Inside the grip of a drone's hand latch sits a sprung catch, so that vibration cannot lift the shut lever and a gloved finger can. From its 3 mm pivot pin, x toward the grip's end and y outward, the fixed lip to hook lies at x -3 to 1 with its underside at y -14.3; a spring 7.8 mm across, of 0.8 mm wire, presses at x 18 between y -4.5 and the lever's inside at y 5.5, and the lever is 24.7 mm wide inside at the pin, where its roof, at y 10, stops the catch against the spring's push. If the lever was left shut while the arm swings in, the catch meets the lip's block moving toward +x and must carry the lever over it; 8,000 a year, out in rain and dust, and an open latch must be easy to spot.

The hook's face lies straight below the pin. When the lever tries to lift, the pull runs through the pin and doesn't turn the catch, so a light spring is enough: 3 to 7 N at the fingertip. The hook stands 0.4 mm clear of the lip, so it always drops in.

The tip reaches 44 mm from the pin, to the end of the grip, where a glove finds it. Behind the hook a ramp of about 28° rides up on the block and takes the shut lever with it, so a forgotten lever is lifted over instead of striking.

It is moulded in PA6-GF30, in red, so a crew sees it from a distance. The parting line runs through the middle and the sides draft from there. A triangular window keeps the ramp from becoming a thick lump. The body is 23 mm wide, the pin hole 3.4 to 3.6 mm, and a stub centres the spring.

CAD program (FreeCAD, mm):

```python
"""Catch. The origin is the lever's own pivot, so the catch's pin, from which the brief measures, lies at (54, 5); z runs along the pin."""

import math
import FreeCAD as App
import Part
from FreeCAD import Vector

catch_pin = (54, 5)
spring_at = 72
spring_low = 0.5
spring_d = 7.8
spring_wire = 0.8
catch_half = 11.6
Y = Vector(0, 1, 0)
Z = Vector(0, 0, 1)
SIGNS = (1, -1)


def symmetric(half):
    """An outline from its half on the +y side."""
    return [*half, *((x, -y) for x, y in reversed(half) if y)]


def shrunk(outline, inset):
    """The outline, anticlockwise, with each side moved in."""
    points = [Vector(x, y, 0) for x, y in outline]
    if sum(a.cross(b).z for a, b in zip(points, points[1:] + points[:1])) < 0:
        points.reverse()
    inward = [Z.cross(b - a).normalize() for a, b in zip(points, points[1:] + points[:1])]
    return [p + (inward[i - 1] + inward[i]) * (inset / (1 + inward[i - 1].dot(inward[i]))) for i, p in enumerate(points)]


def closed_wire(points, radius=0):
    """A closed wire through the points, with round corners if a radius is given."""
    if not radius:
        return Part.makePolygon(points + points[:1])
    corners = []
    for i, p in enumerate(points):
        back = (points[i - 1] - p).normalize()
        ahead = (points[(i + 1) % len(points)] - p).normalize()
        middle = (back + ahead).normalize()
        half_angle = back.getAngle(ahead) / 2
        reach = radius / math.tan(half_angle)
        corners.append((p + back * reach, p + middle * (radius / math.sin(half_angle) - radius), p + ahead * reach))
    edges = []
    for i, (start, mid, end) in enumerate(corners):
        edges.append(Part.Arc(start, mid, end).toShape())
        edges.append(Part.LineSegment(end, corners[(i + 1) % len(corners)][0]).toShape())
    return Part.Wire(edges)


def prism(outline, height, draft, radius=0):
    """An outline with round corners, extruded both ways from the XY plane; its sides lean in by the draft."""
    lean = height * math.tan(math.radians(draft))
    wires = []
    for z, inset in [(0, 0), (height, lean)]:
        points = [p + Z * z for p in shrunk(outline, inset)]
        wires.append(closed_wire(points, radius - inset if radius else 0))
    half = Part.makeLoft(wires, True, True)
    return half.fuse(half.mirror(Vector(0, 0, 0), Z))


def peg(at, along, d, length, draft):
    """A cone that narrows by the draft."""
    return Part.makeCone(d / 2, d / 2 - length * math.tan(math.radians(draft)), length, at, along)


lever_roof = 15
catch_profile = [(48, lever_roof), (51, lever_roof), (54.5, 8.5), (58, 4), (59.5, spring_low), (84, spring_low), (98, 4), (98.5, 1.2), (84, -2.5), (78, -2.5), (58.6, -13), (56.5, -13), (53, -10.4), (53, -9.7), (55.5, -9.7), (55.5, 0.5), (51, 4)]
catch_window = [(58.5, -2.4), (58.5, -10), (72.5, -2.4)]

catch = prism(catch_profile, 16, 0.5)
catch = catch.fuse([peg(Vector(*catch_pin, 0), Z * side, 8.6, 16, 0.5) for side in SIGNS])

plan = symmetric([(40, catch_half), (57, catch_half), (70, 10), (81, 10), (100, 15)])
plan_face = Part.Face(closed_wire([Vector(x, -15, z) for x, z in plan]))
catch = catch.common(plan_face.extrude(Y * 35))

catch = catch.cut(prism(catch_window, 16, -0.5, 0.6))
catch = catch.fuse(peg(Vector(spring_at, spring_low - 1, 0), Y, spring_d - 2 * spring_wire - 0.3, 3.2, 5))
for side in SIGNS:
    catch = catch.cut(peg(Vector(*catch_pin, side * catch_half), Z * -side, 3.6, catch_half, 0.5))

result = catch.removeSplitter()
Part.show(result)
```
